Where a robot's upper-arm tube meets a joint, a ring of screws would collect spatter and catch sleeves. We need a cover for that place.
- z = 0 is the joint's face, Ø116 mm.
- On it lies a flange, Ø110 and 6 mm thick, with ten screw heads of Ø7 on a Ø100 circle, up to z = 10.
- The tube is Ø90 and starts at z = 6. Five flush screws sit round it at z = 13.
- A fitter must reach all these screws without taking the arm apart, and the cover must stay put by itself afterwards.
- It goes on over the tube's free end during assembly.
- No load but knocks and hands.
- 2,000 a year.

A rigid cover would need its own screws or a split. A soft one can hold itself, so this is a single ring moulded in TPE.

Its lip has an 88.2 mm bore and stretches 2 % over the Ø90 tube. That grip keeps it in place, yet a fitter can push it along the tube to get at the screws and slide it back.

The wide end is Ø117, just over the joint's Ø116, with a Ø112 bore that clears the flange by 1 mm all round. It stays wide for 10 mm, as high as the screw heads, then tapers to the tube and ends at z = 22, beyond the flush screws. The wall is about 2.5 mm.

The inside only ever narrows from the wide end to the lip, so a plain core draws straight out.

The model, in build123d:

```python
"""Collar."""

import math
from build123d import *

PITCH = {2: 0.4, 2.5: 0.45, 3: 0.5, 4: 0.7, 5: 0.8, 6: 1, 8: 1.25, 10: 1, 12: 1, 14: 1.5}
UPPER_D = 90
COLLAR_D, COLLAR_BAND, COLLAR_H, COLLAR_WALL = 117, 10, 22, 2.5


def corners(profile):
    """A profile's corners as (diameter, z). A third number in a corner chamfers it."""
    points = []
    for before, (d, z, *bevel), after in zip(profile[-1:] + profile, profile, profile[1:] + profile):
        if not bevel:
            points.append((d, z))
        for other in (before, after) if bevel else ():
            share = bevel[0] / math.hypot((other[0] - d) / 2, other[1] - z)
            points.append((d + (other[0] - d) * share, z + (other[1] - z) * share))
    return points


def half_section(profile, plane=Plane.XZ):
    with BuildSketch(plane) as sketch:
        add(Face(Wire.make_polygon([(d / 2, z) for d, z in corners(profile)])))
    return sketch.sketch


def core_depth(holes):
    """How deep the tap drill's full diameter goes."""
    return holes.depth + 3 * PITCH[holes.d]


def drill(*groups):
    """Cuts groups of holes into the part that is being built."""
    for holes in groups:
        d, depth = holes.d, holes.depth
        mouth = [(d, 0)]
        if holes.head:
            mouth = [(holes.head[0], 0), (holes.head[0], -holes.head[1]), (d, -holes.head[1])]
        if holes.sink:
            mouth = [(holes.sink, 0), (d, (d - holes.sink) / 2)]
        floor = [(0, -depth)]
        if holes.blind and holes.how == "tap":
            core = d - PITCH[d]
            floor = [(core, -depth), (core, -core_depth(holes)), (0, -core_depth(holes) - 0.18 * core)]
        if holes.blind and holes.how == "ream":
            floor = [(d - 0.2, -depth), (d - 0.2, -depth - 0.6), (0, -depth - 0.6 - 0.18 * (d - 0.2))]
        outline = Wire.make_polygon([(across / 2, 0, z) for across, z in [(0, 0), *mouth, (d, -depth), *floor]])
        with Locations(*[holes.face.location * Pos(*place) for place in holes.places]):
            add(Solid.revolve(Face(outline), 360, Axis.Z), mode=Mode.SUBTRACT)


def turned(profile, *holes):
    """A round piece: its half section revolved, then drilled."""
    with BuildPart() as piece:
        revolve(half_section(profile), Axis.Z)
        drill(*holes)
    return piece.part


def collar_profile():
    lip_d = 0.98 * UPPER_D  # grips the tube
    return [(COLLAR_D - 2 * COLLAR_WALL, 0), (COLLAR_D, 0), (COLLAR_D - 0.4, COLLAR_BAND, 0.6), (UPPER_D + 3, COLLAR_H), (lip_d, COLLAR_H), (lip_d + 0.1, COLLAR_H - 2), (COLLAR_D - 2 * COLLAR_WALL - 0.4, COLLAR_BAND - 1)]


result = turned(collar_profile())
```
